Inside a valve cabinet 400 mm square, one panel carries all the gear, so that it can be built up on the bench. Positions are x, y from the cabinet's centre.

- Fixing: four M6 screws pass through panel and cabinet at x = ±85, y = 135 and −165. The panel lies flat on the cabinet's back and is earthed through it; the cabinet is painted, but left bare at the seats of these four screws.
- Circuit board: M3 at x = 30 and 160, y = 0 and 80.
- Equipment rail: M4 at x = −162 and −28, y = 40.
- Valve block, about 2.5 kg with valves: M4 at x = −112 and 92, y = −151 and −89.
- Keep clear: cable entries and an earth stud in the back, with nuts reaching down to y = 154, and an air entry at (165, −120) with a nut 28 mm across.
- The panel's back can't be reached once it is in. 150 a year.

Since nobody can reach behind the panel, every fixing needs a thread in the plate itself. The plate is 6 mm thick and the screws reach 5 mm into it, clear of the cabinet's back, so M4 gets one and a quarter diameters of thread and M3 gets one and two thirds. That is ample, as the heaviest load is the valve block's 25 N on four screws.

The plate is 5052 aluminium, laser-cut, with the core holes for M3 and M4 drilled and tapped, as 2.5 mm is too small a hole to laser well through 6 mm. It stays bare, so it earths through its screw seats with no masking of its own, and it doesn't rust as bare steel would.

The outline covers most of the cabinet's back and stays clear of where lines come in. It is 356 mm wide and stops at y = 148, below the nuts of the upper entries. The lower right corner is cut away beyond x = 125 and below y = −25, which leaves 26 mm beside the air entry's nut. The corners have 6 mm radii. Four 6.6 mm holes take the cabinet's own screws, so the valve block's weight goes straight through to what the cabinet hangs on.

The part in CadQuery (millimetres):

```python
"""Mounting plate."""

import cadquery as cq

CLEAR = {3: 3.4, 4: 4.5, 5: 5.5, 6: 6.6, 8: 9, 10: 11, 12: 13.5, 16: 17.5}
CABINET_SCREWS = [(x, y) for x in (85, -85) for y in (135, -165)]
MOUNT_T = 6
BOARD_PITCH = (130, 80)
CONTROLLER_AT = (95, 40)
DIN_RAIL_AT = (-95, 40)
DIN_RAIL_L = 150
MANIFOLD_AT = (-10, -120)
MANIFOLD_SCREWS = [(x, y) for x in (102, -102) for y in (31, -31)]


def corners(x_pitch, y_pitch):
    return [(i * x_pitch / 2, j * y_pitch / 2) for i in (1, -1) for j in (1, -1)]


def board_screws(at):
    return [(at[0] + x, at[1] + y) for x, y in corners(*BOARD_PITCH)]


DIN_RAIL_SCREWS = [(DIN_RAIL_AT[0] + s * (DIN_RAIL_L / 2 - 8), DIN_RAIL_AT[1]) for s in (1, -1)]

result = (
    cq.Workplane("XY")
    .polyline([(-178, -178), (125, -178), (125, -25), (178, -25), (178, 148), (-178, 148)])
    .close()
    .extrude(MOUNT_T)
    .edges("|Z")
    .fillet(6)
    .faces(">Z")
    .workplane(origin=(0, 0, 0))
    .pushPoints(CABINET_SCREWS)
    .hole(CLEAR[6])
    .pushPoints(board_screws(CONTROLLER_AT))
    .hole(3)
    .pushPoints(DIN_RAIL_SCREWS + [(MANIFOLD_AT[0] + x, MANIFOLD_AT[1] + y) for x, y in MANIFOLD_SCREWS])
    .hole(4)
)
```
